An air shower's fan has its motor inside the impeller, held from the inlet side. This part is that holder. The fan's axis is horizontal.

Datum: fan axis, outer face of the inlet ring.
- Inlet ring: throat 197.6 mm across. Four M6 nuts behind it, at 90° on a 340 mm circle, one at the top.
- Motor: its mounting face looks outward, 31.8 mm in front of the ring. It has four M6 threads at 90° on a 90 mm circle, in line with the ring's nuts, and a 30 mm spigot from which the cable leaves.
- Finger guard: a flat wire coil just behind the plane of the motor's face, and three hoops of 296 mm outside diameter between coil and ring. The holder carries both.

Motor and impeller weigh about 8.5 kg, centred some 65 mm behind the motor's face. Torque is 750 W / 288 rad/s = 2.6 N m. The impeller runs 2 mm clear of the inlet ring, so it must stay centred. Air enters past the holder; 100 mm of depth is free. We need 300 a year.

Four cranked arms reach from the motor to the four nuts and leave the space between them open to the air. They are one cross, laser cut from 4 mm S235 and folded, so no weld is needed between hub and arms. The part is powder coated.

The arms are 40 mm wide and meet in a 120 mm hub. The overhung weight bends them most: 8.5 kg x 9.81 x 0.065 m = 5.4 N m. If the upright pair took it all, each arm would carry 2.7 N m on a section modulus of 40 x 4²/6 = 107 mm³, or 25 MPa. That is low for this steel. The 2 mm running gap needs stiffness: taken as a plain beam of 300 mm, hinged at its ends, with I = 40 x 4³/12 = 213 mm⁴, the pair tilts by 5400 N mm x 300 mm / (12 x 210 000 MPa x 213 mm⁴) = 0.003 rad. Where the impeller meets the ring, some 75 mm behind the motor's face, that is about 0.23 mm, so the gap stays open.

A 30.2 mm hole centres the motor's spigot and lets the cable out. It must be masked for powder coating: a coat of 0.06 to 0.1 mm on its wall would take 0.12 to 0.2 mm of the 0.2 mm play. The arms turn down with their inner faces at radius 148 mm, so the guard's hoops lie against them for welding, and the coil lies under the arms. The feet end at radius 182 mm.

The model, in CadQuery:

```python
"""Motor spider. Four cranked arms that hold the stator before the inlet; its feet stand on z = 0."""

import cadquery as cq

T = 1.2
T_PLATE = 2
CLEAR = {2.9: 3.2, 3: 3.2, 4: 4.5, 5: 5.5, 6: 6.6}  # ISO 273
SCROLL = 100
SPIDER_HUB = 120
DISC_Z = 14
INLET_BOLT_R = 170
INLET_R = 182
ROTOR_LENGTH = 84
STATOR_LENGTH = 35
MOTOR_BOLT_R = 45
MOTOR_SPIGOT = 30
SPIDER_Z = DISC_Z + T_PLATE + ROTOR_LENGTH + STATOR_LENGTH
SPIDER_ARM = 40
T_SPIDER = 4
INLET_Z = SCROLL + T_PLATE + T
SPIDER_KNEE = 148

knee, high = SPIDER_KNEE, SPIDER_Z - INLET_Z
top = high + T_SPIDER
shin = knee + T_SPIDER  # outer face of the upright


def at_bend(edge, levels):
    """Whether an edge across the arm lies at a bend, on one of these heights."""
    c = edge.Center()
    return abs(c.x) < shin + 1 and any(abs(c.z - z) < 0.01 for z in levels)


arm = (
    cq.Workplane("XZ")
    .polyline([
        (-INLET_R, 0), (-knee, 0), (-knee, high), (knee, high), (knee, 0), (INLET_R, 0),
        (INLET_R, T_SPIDER), (shin, T_SPIDER), (shin, top), (-shin, top), (-shin, T_SPIDER), (-INLET_R, T_SPIDER),
    ])
    .close()
    .extrude(SPIDER_ARM / 2, both=True)
)
# each inside radius is the sheet thickness
arm = arm.edges("|Y").filter(lambda e: at_bend(e, (T_SPIDER, high))).fillet(T_SPIDER)
arm = arm.edges("|Y").filter(lambda e: at_bend(e, (0, top))).fillet(2 * T_SPIDER)

hub = cq.Workplane("XY", origin=(0, 0, high)).circle(SPIDER_HUB / 2).extrude(T_SPIDER)

result = (
    arm.union(arm.rotate((0, 0, 0), (0, 0, 1), 90))
    .union(hub)
    .copyWorkplane(cq.Workplane("XY", origin=(0, 0, top)))
    .pushPoints([(0, 0)])
    .hole(MOTOR_SPIGOT + 0.2)
    .polarArray(INLET_BOLT_R, 0, 360, 4)
    .hole(CLEAR[6])
    .polarArray(MOTOR_BOLT_R, 0, 360, 4)
    .hole(CLEAR[6])
)
```
